Design the bridge that lets a U-bolt pull on a round leg tube without slipping off it or denting it. The tube is 45 mm in diameter. The U-bolt's two M8 arms pass it on either side, 54 mm apart, and end 57.5 mm beyond the tube's axis. The nuts are 15 mm across corners and 9.2 mm high, and the last 10 mm of each arm must stay free for a cap. Each nut pulls with 3.1 kN. The part is used outdoors on a garden product, and customers fit it by feel, with one hand holding the pole. 160,000 a year.

A flat bar would bend and touch the tube along one line. I use a channel in 3 mm steel, 76 mm long and 29 mm wide, with its flanges turned towards the tube. Each flange has a 45 mm round cut-out that cradles the tube over 112°, so the saddle centres itself.

The web's outer face lies 37.5 mm from the tube's axis. Nut and cap then just fit on the arms. Its flat is 17 mm wide, enough for the 15 mm nut. The 9 mm holes give the M8 arms room to find their way.

At worst the tube presses only at the bottom of the cradle, where 15 mm of flange is left: 3.1 kN × 27 mm over 300 mm³ is about 280 MPa. S235 would yield, so it is S355. At this volume a progressive die pierces, trims and bends it. The corners are rounded for hands, and it is zinc plated.

CAD program (CadQuery, mm):

```python
"""Saddle. The origin is the middle of the web's outer face; the flanges rise along +Z to the leg tube (the upright), whose axis lies along Y at Z = 37.5."""

import cadquery as cq

TUBE = 45  # the leg tube's diameter
BOLT_THREAD = 8
BOLT_INSIDE = TUBE + 1
SADDLE_T, SADDLE_WIDTH, SADDLE_LENGTH, SADDLE_HOLE, SADDLE_CORNER = 3, 29, 76, 9, 4
SADDLE_HEIGHT, SADDLE_NECK = 25, 15  # a channel whose flanges cradle the upright
BOLT_R = (BOLT_INSIDE + BOLT_THREAD) / 2

channel = (
    cq.Workplane("XY", origin=(0, 0, SADDLE_T))
    .box(SADDLE_LENGTH, SADDLE_WIDTH - 2 * SADDLE_T, SADDLE_HEIGHT, centered=(True, True, False))
    .edges("|X and <Z")
    .fillet(SADDLE_T)
)
upright = (
    cq.Workplane("XZ")
    .center(0, SADDLE_NECK + TUBE / 2)
    .circle(TUBE / 2)
    .extrude(SADDLE_WIDTH, both=True)
)

saddle = (
    cq.Workplane("XY")
    .box(SADDLE_LENGTH, SADDLE_WIDTH, SADDLE_HEIGHT, centered=(True, True, False))
    .edges("|X and <Z")
    .fillet(2 * SADDLE_T)
    .edges("|Y and >Z")
    .fillet(SADDLE_CORNER)
    .cut(channel)
    .cut(upright)
    .faces("<Z")
    .workplane(origin=(0, 0, 0))
    .pushPoints([(-BOLT_R, 0), (BOLT_R, 0)])
    .hole(SADDLE_HOLE)
)

result = saddle
```
